This is the fixed part of a brushless outrunner motor on a racing quadcopter: it joins stator and bearings to the arm. Heights are from the arm's face, on the motor's axis.

- Arm: M3 screws on a cross, two on a 16 mm and two on a 19 mm circle, at 45 degrees to the arm. They reach 3.3 to 3.5 mm above the face.
- Stator: 22 mm across, 5.95 mm high, underside at 6.5 mm. Its 9 mm bore has a flat 4.25 mm from the axis, toward the aircraft's centre. Coils hang 1.8 mm below it.
- Two bearings, 3 x 7 x 3 mm: the lower one starts at 0, the upper one ends at 12.5 mm.
- Spinning bell: 27.7 mm across, lower edge at 6.4 mm.
- Three 1.6 mm leads leave toward the aircraft's centre.
- Lift of 9.5 N pulls the shaft up through the lower bearing; torque reaches 0.107 N m.
- Dust, grass and hard knocks.
- 6,000 a year.

Both bearing seats must line up, because the bell runs close round the stator. That makes this a turned part, in 7075-T6, with milling afterwards.

A central tube holds everything. Outside it is 8.96 mm, which leaves a glue film in the stator's bore, and a milled flat sets the stator's angle. Inside, each bearing sits against a shoulder where the bore narrows to 5.8 mm. Lift presses the lower bearing up against its shoulder, so the glue doesn't carry it. The wall round the upper seat is about 1 mm, and 0.7 mm at the flat.

The floor is 3.4 mm thick, so the M3 threads use nearly all of the screw and the coils stay 1.3 mm clear. Four windows leave four legs 6 mm wide, one round each thread, and the leads go out through a window. A closed rim, 26.8 mm across, joins the legs' ends and stops 0.4 mm below the bell.

CAD program (build123d, mm):

```python
"""Motor base."""

import math
from build123d import *

MOTOR_HOLES = (16, 19)  # M3 cross of 22 mm motors
BASE_FOOT_D, BASE_D, BASE_CONE_H, BASE_H = 23, 26.8, 4, 6
BASE_FLOOR, BASE_BOWL_D = 3.4, 24.4
LEG_W, LEG_R = 6, 4.5
STATOR_BORE = 9
STATOR_Z = 6.5
STATOR_SEAT_D, GLUE_GAP = 11, 0.04
STATOR_FLAT = 4.25  # from the axis, in the bore and on the tube: it lines up the sheets and turns the leads to the arm
TUBE_H, TUBE_BORE = 12.5, 5.8
BEARING_D = 7
BEARING_W = 3
BEARING_PLAY = 0.02  # the outer rings are bonded with retaining compound
LEAD_IN = 0.3


def polar(r, degrees):
    return Vector(r, 0).rotate(Axis.Z, degrees)


def rounded(corners):
    """A face from corners (x, y, radius)."""
    points, runs = [Vector(x, y) for x, y, _ in corners], []
    for k, (p, (_, _, r)) in enumerate(zip(points, corners)):
        a, b = (points[k - 1] - p).normalized(), (points[(k + 1) % len(points)] - p).normalized()
        half = math.radians(a.get_angle(b)) / 2
        runs.append((p + a * (r / math.tan(half)), p + (a + b).normalized() * (r / math.sin(half) - r), p + b * (r / math.tan(half))) if r else (p,))
    edges = [Edge.make_three_point_arc(*run) for run in runs if len(run) > 1]
    edges += [Edge.make_line(runs[k - 1][-1], run[0]) for k, run in enumerate(runs)]
    face = Face(Wire(edges))
    return face if face.normal_at().Z > 0 else -face


def turned(profile):
    """The solid of a profile (radius, z) about the z axis."""
    return Solid.revolve(Face(Wire.make_polygon([(r, 0, z) for r, z in profile])), 360, Axis.Z)


MOTOR_SCREWS = [polar(MOTOR_HOLES[k % 2] / 2, 45 + 90 * k) for k in range(4)]


def base_window():
    near, far = LEG_W / 2, BASE_D
    return rounded([(near, near, LEG_R), (far, near, 0), (far, far, 0), (near, far, 0)])


tube, seat, bore, c = (STATOR_BORE - GLUE_GAP) / 2, (BEARING_D + BEARING_PLAY) / 2, TUBE_BORE / 2, LEAD_IN
with BuildPart() as base:
    add(turned([(seat + c, 0), (BASE_FOOT_D / 2, 0), (BASE_D / 2, BASE_CONE_H), (BASE_D / 2, BASE_H), (BASE_BOWL_D / 2, BASE_H),
                (BASE_BOWL_D / 2, BASE_FLOOR), (STATOR_SEAT_D / 2, BASE_FLOOR), (STATOR_SEAT_D / 2, STATOR_Z), (tube, STATOR_Z),
                (tube, TUBE_H - c), (tube - c, TUBE_H), (seat + c, TUBE_H), (seat, TUBE_H - c), (seat, TUBE_H - BEARING_W),
                (bore, TUBE_H - BEARING_W), (bore, BEARING_W), (seat, BEARING_W), (seat, c)]))
    with Locations((GLUE_GAP / 2 - STATOR_FLAT, 0, STATOR_Z)):
        Box(STATOR_BORE, STATOR_BORE, TUBE_H, align=(Align.MAX, Align.CENTER, Align.MIN), mode=Mode.SUBTRACT)
    with BuildSketch():  # four windows leave four legs; the leads pass through one
        with PolarLocations(0, 4, 45):
            add(base_window())
    extrude(amount=BASE_CONE_H, mode=Mode.SUBTRACT)
    with BuildSketch():
        with Locations(*MOTOR_SCREWS):
            Circle(3 / 2)
    extrude(amount=BASE_FLOOR, mode=Mode.SUBTRACT)

result = base.part
```
